A small centrifugal pump feeds pesticide to a drone's atomizer: 6 L/min at 1.5 bar, at up to 10,000 rpm. A magnet inside the wet space drives the impeller. 60,000 a year.

Distances run along the axis from the face of the thrust washer toward the motor, in mm:
- Carbon bush, 6 outside and 28 long, pressed into the impeller; it turns on a fixed 4 spindle.
- Ring magnet, 20 outside and 10 bore, from 12 to 28. One side of its bore is a flat 4.2 from the axis.
- The pump chamber is 39.4 across. Its floor is at -8 and its far wall at 7. The inlet is in the middle of the floor, round a 7 boss that holds the spindle.
- The magnet's chamber is closed at 29.

The impeller stands in pesticide all day, so it is PP-GF30, which resists it. Hub, disc and vanes come out of one mould; only the bore is reamed, to 5.97 mm, to press the carbon bush.

The vanes reach a radius of 17.8 mm. At 10,000 rpm their tips move at 18.6 m/s, which is worth 3.5 bar. A small pump turns a bit under half of that into pressure, which gives the 1.5 bar; a bench test must confirm it.

There are six curved vanes on a 37 mm disc. They begin 6.3 mm from the axis, clear of the spindle's boss, and stop 0.5 mm above the chamber's floor, so that little liquid slips back.

The hub goes through the magnet and has the same flat, which takes the torque. Three crush ribs fill the play on the other sides. The hub ends at 28.5 mm, 0.5 mm before the chamber's end.

CAD program (CadQuery, mm):

```python
"""Impeller. The thrust washer's face is at z = 51, and z runs toward the motor."""

import math
import cadquery as cq

DRAFT = 1.2

THRUST_Z = 50
IMPELLER_BUSH = (6, 4.05, 28)
IMPELLER_BACK, VANES = 55, 6
MAGNET_Z, MAGNET_BORE, MAGNET_FLAT = (63, 79), 10, 4.2


def impeller_blank():
    (z0, z1), nose, r = MAGNET_Z, THRUST_Z + 1.1, MAGNET_BORE / 2
    part = (
        cq.Workplane("XZ")
        .polyline([
            (2.3, nose), (4.2, nose), (4.4, IMPELLER_BACK - 2), (18.4, IMPELLER_BACK - 2),
            (18.5, IMPELLER_BACK), (r + 1.1, IMPELLER_BACK), (r + 1, z0), (r + 0.05, z0),
            (r - 0.1, z1 + 0.5), (2.5, z1 + 0.5), (2.2, IMPELLER_BACK),
        ])
        .close()
        .revolve(360, (0, 0, 0), (0, 1, 0))
    )

    lean = (z1 + 1 - z0) * math.tan(math.radians(DRAFT)) / 2
    flat = (
        cq.Workplane("XZ")
        .polyline([(MAGNET_FLAT, z0), (8, z0), (8, z1 + 1), (MAGNET_FLAT - lean, z1 + 1)])
        .close()
        .extrude(5, both=True)
    )
    part = part.cut(flat)

    # crush ribs
    rib = (
        cq.Workplane("XY", origin=(0, 0, z0))
        .center(r - 0.4, 0)
        .rect(1.2, 1)
        .extrude(z1 - 2 - z0, taper=DRAFT)
    )
    for turn in (90, 180, 270):
        part = part.union(rib.rotate((0, 0, 0), (0, 0, 1), turn))

    outline = (
        cq.Sketch()
        .polygon([(6, 2), (12, 1), (17, -4), (17.6, -2.4), (12.6, 2.7), (6, 3.8), (6, 2)])
        .vertices(cq.selectors.NearestToPointSelector((12, 1, 0)))
        .fillet(8)
        .reset()
        .vertices(cq.selectors.NearestToPointSelector((12.6, 2.7, 0)))
        .fillet(9)
        .reset()
    )
    vane = (
        cq.Workplane("XY", origin=(0, 0, IMPELLER_BACK - 1))
        .placeSketch(outline)
        .extrude(43.5 - (IMPELLER_BACK - 1), taper=DRAFT)
    )
    for k in range(VANES):
        part = part.union(vane.rotate((0, 0, 0), (0, 0, 1), 360 * k / VANES))
    return part


blank = impeller_blank()
bore = (
    cq.Workplane("XY", origin=(0, 0, MAGNET_Z[1] + 0.5))
    .circle((IMPELLER_BUSH[0] - 0.03) / 2)
    .extrude(-29)
)

result = blank.cut(bore)
```
